- Steadies the barrel of a slim air cylinder that is otherwise held only by its nose. It guards against knocks and has no working load.
- The thin barrel must never be squeezed, or the piston will drag.
- Datum: the barrel's axis. Barrel diameter 11 mm.
- A switch band, 0.3 mm thick, must be able to slide along the barrel beneath the cap. The switch itself is on the opposite side, in a channel of the support.
- Support: a flat ledge 7.5 mm behind the axis, 23.5 mm across the barrel (12 mm toward the crossbar, 11.5 mm away from it) and 14 mm along it. Two M3 threads lie 8.5 mm either side of the axis, halfway along.
- A crossbar's edge lies 12 mm to one side of the axis.
- Indoors; 300 a year.

An ordinary clamp would grip the barrel, which is just what must not happen. This cap is a bridge: its two legs stand on the ledge, and the screws press metal on metal however hard they are tightened.

The arch is 11.8 mm wide. That leaves 0.4 mm round the bare barrel and 0.1 mm over the switch band, so the band still slides while a knock is soon caught.

It is milled from 6061 flat bar to 23 x 14 mm, which keeps it 0.5 mm clear of the crossbar, and stands 16.5 mm high with 3.1 mm over the arch. The screws run the full height of the legs. Fitting them between the arch and the crossbar's side leaves thin walls, 0.9 mm inside and 1.3 mm outside. I accept these because the legs carry only compression from the screws.

The part in FreeCAD (millimetres):

```python
"""Feed cap. Steadies the barrel against knocks, and passes the out switch's band; its legs stand on the saddle, so that it cannot squeeze."""

import FreeCAD as App
import Part
from FreeCAD import Vector

CLEARANCE = {3: 3.4, 4: 4.5, 5: 5.5, 6: 6.6}
REED_BAND = 0.3
FEED_N = 9
FEED_BORE = 10
FEED_BARREL = FEED_BORE + 1
CAP_T = 14
CAP_H = 9
CAP_SCREW = 8.5
CAP_SLOT = FEED_BARREL + 2 * REED_BAND + 0.2
SADDLE_LEDGE = 1.5
SADDLE_HALF = 11.5
BACK = Vector(0, 1, 0)

legs = FEED_N - SADDLE_LEDGE
r = CAP_SLOT / 2
outline = Part.makePolygon([
    Vector(r, 0, 0),
    Vector(r, -legs, 0),
    Vector(SADDLE_HALF, -legs, 0),
    Vector(SADDLE_HALF, CAP_H, 0),
    Vector(-SADDLE_HALF, CAP_H, 0),
    Vector(-SADDLE_HALF, -legs, 0),
    Vector(-r, -legs, 0),
    Vector(-r, 0, 0),
])
arch = Part.Arc(Vector(-r, 0, 0), Vector(0, r, 0), Vector(r, 0, 0)).toShape()
part = Part.Face(Part.Wire(outline.Edges + [arch])).extrude(Vector(0, 0, CAP_T))

for x in (-CAP_SCREW, CAP_SCREW):
    part = part.cut(Part.makeCylinder(CLEARANCE[3] / 2, legs + CAP_H + 2, Vector(x, -legs - 1, CAP_T / 2), BACK))

result = part
Part.show(result)
```
